Two battery bays in a drone's flat belly each need a removable door, so 120 a year. Measure from the middle of the door, x aft and y sideways.

The skin's opening is 232.6 x 231.6 mm with 6.3 mm corners. Behind it a frame offers six M3 inserts, at (±111.5, 0), (95, ±110) and (-77, ±110). Their bosses, on which the door seats, are 1 mm above the belly's outer face.

Inside the screws a closed-cell foam seal, 4 mm wide, runs round an opening of about 206 x 222 mm. It pushes back with 8 kPa when the door is shut. The battery's straps come down to 2.3 mm above the belly's outer face. The battery hangs from its own straps and never rests on the door.

Air loads are about 11 N. The door sees rain, wet grass and frost, and is taken off for every battery change.

The door must stay flat between its screws so that the foam seals all round. The seal's push is 8 kPa x 4 mm x 0.86 m, or about 27 N, so stiffness matters more than strength.

I use 2.5 mm birch plywood. Aluminium of 1 mm would weigh half as much again, 2.7 against 1.7 kg/m², and be only about half as stiff as the plywood along its grain. The face grain runs fore and aft, along the sides where the screws are 172 mm apart.

It is laser-cut to 232 x 231 mm with 6 mm corners, which leaves 0.3 mm all round in the skin. Paint on both faces and the edges keeps water out of the wood.

The six holes are 3.8 mm, loose enough for M3 screws to find their inserts if the frame sits slightly off. Seated on the bosses, the door clears the straps by 1.3 mm. Its outer face stands 1.5 mm proud of the belly, a small step in the airflow that I accept for the stiffness.

The part in CadQuery (millimetres):

```python
"""Battery hatch. Its face grain runs fore and aft."""

import cadquery as cq

SIDES = (-1, 1)
PACK_X = 201
HATCH_R = 6
HATCH_HOLE = 3.8
BATTERY_AT = (192, 203.5)
BATTERY_HATCH = (232, 231)
BATTERY_HATCH_T = 2.5
BATTERY_SIDE_SCREW = (86, 110)
BATTERY_SCREWS = [(side * 111.5, 0) for side in SIDES] + [(PACK_X - BATTERY_AT[0] + way * BATTERY_SIDE_SCREW[0], side * BATTERY_SIDE_SCREW[1]) for way in SIDES for side in SIDES]


hatch = (
    cq.Workplane("XY")
    .rect(*BATTERY_HATCH)
    .extrude(BATTERY_HATCH_T)
    .edges("|Z")
    .fillet(HATCH_R)
)

result = hatch.cut(
    cq.Workplane("XY")
    .pushPoints(BATTERY_SCREWS)
    .circle(HATCH_HOLE / 2)
    .extrude(BATTERY_HATCH_T)
)
```
